Two landing-leg struts of a drone swing together on one shaft. Measure along the shaft from its middle.

The struts' sockets are 16 mm wide, centred at -80 and +80. The lever that drives them sits beside the middle and runs in a 16 mm bearing of its own, which takes the drive's side push. Socket and lever bores will be made to suit your shaft, but it must stay within 14 mm diameter to pass through that bearing's journal. Everything has to slide on from the end.

Hangers carry both ends in bronze bushes, 6 mm bore and 10 mm long, whose flanges face inward at ±88.2 mm.

In the worst landing one strut takes everything: 79 N m of torque from the lever and 307 N of weight. The shaft turns 65 degrees, slowly. Weight matters. Fifty shafts a year.

The shaft must pass 79 N m through three parts that slide on from the end. Pins through a round shaft would weaken it where torque enters. Hexagon bar drives along its whole length and can be bought drawn.

A 12 mm hexagon measures 13.9 mm over its corners, just inside the 14 mm limit. Shear is 79,000 / (0.189 x 12³) = 242 MPa. 7075-T6 yields at about 290 MPa in shear, while 6061 would twist. Steel would hold too, at nearly three times the mass.

The hexagon runs to ±88 mm, so each end has 0.2 mm of play to the bush's flange. Beyond it are journals of 5.96 mm diameter and 9 mm length. The 307 N bends them with about 68 MPa.

The bar is sawn, and the journals are turned one end after the other. Chamfers on the hexagon's ends lead it into the sockets.

The model, in OpenSCAD:

```openscad
// Cross shaft. Hexagon bar with a journal at each end..

$fn = 96;

EDGE = 0.4;  // lead-in chamfer
LEG_Y = 80;
EYE_W = 16;
CROSS_AF = 12;
JOURNAL_D = 6;
JOURNAL_L = 9;
eps = 0.01;

r = CROSS_AF / sqrt(3) + 0.1;
j = JOURNAL_D / 2 - 0.02;
half = LEG_Y + EYE_W / 2;

// Radius and height of a turned piece.
end = [
    [r, half - 1.5],
    [r - 1.5, half],
    [j, half],
    [j, half + JOURNAL_L - EDGE],
    [j - EDGE, half + JOURNAL_L],
    [0, half + JOURNAL_L]
];

module shaft() {
    intersection() {
        cylinder(r = CROSS_AF / sqrt(3), h = 2 * (half + JOURNAL_L + eps), center = true, $fn = 6);
        rotate_extrude()
            polygon(concat(
                [for (i = [len(end) - 1 : -1 : 0]) [end[i][0], -end[i][1]]],
                end
            ));
    }
}

shaft();
```
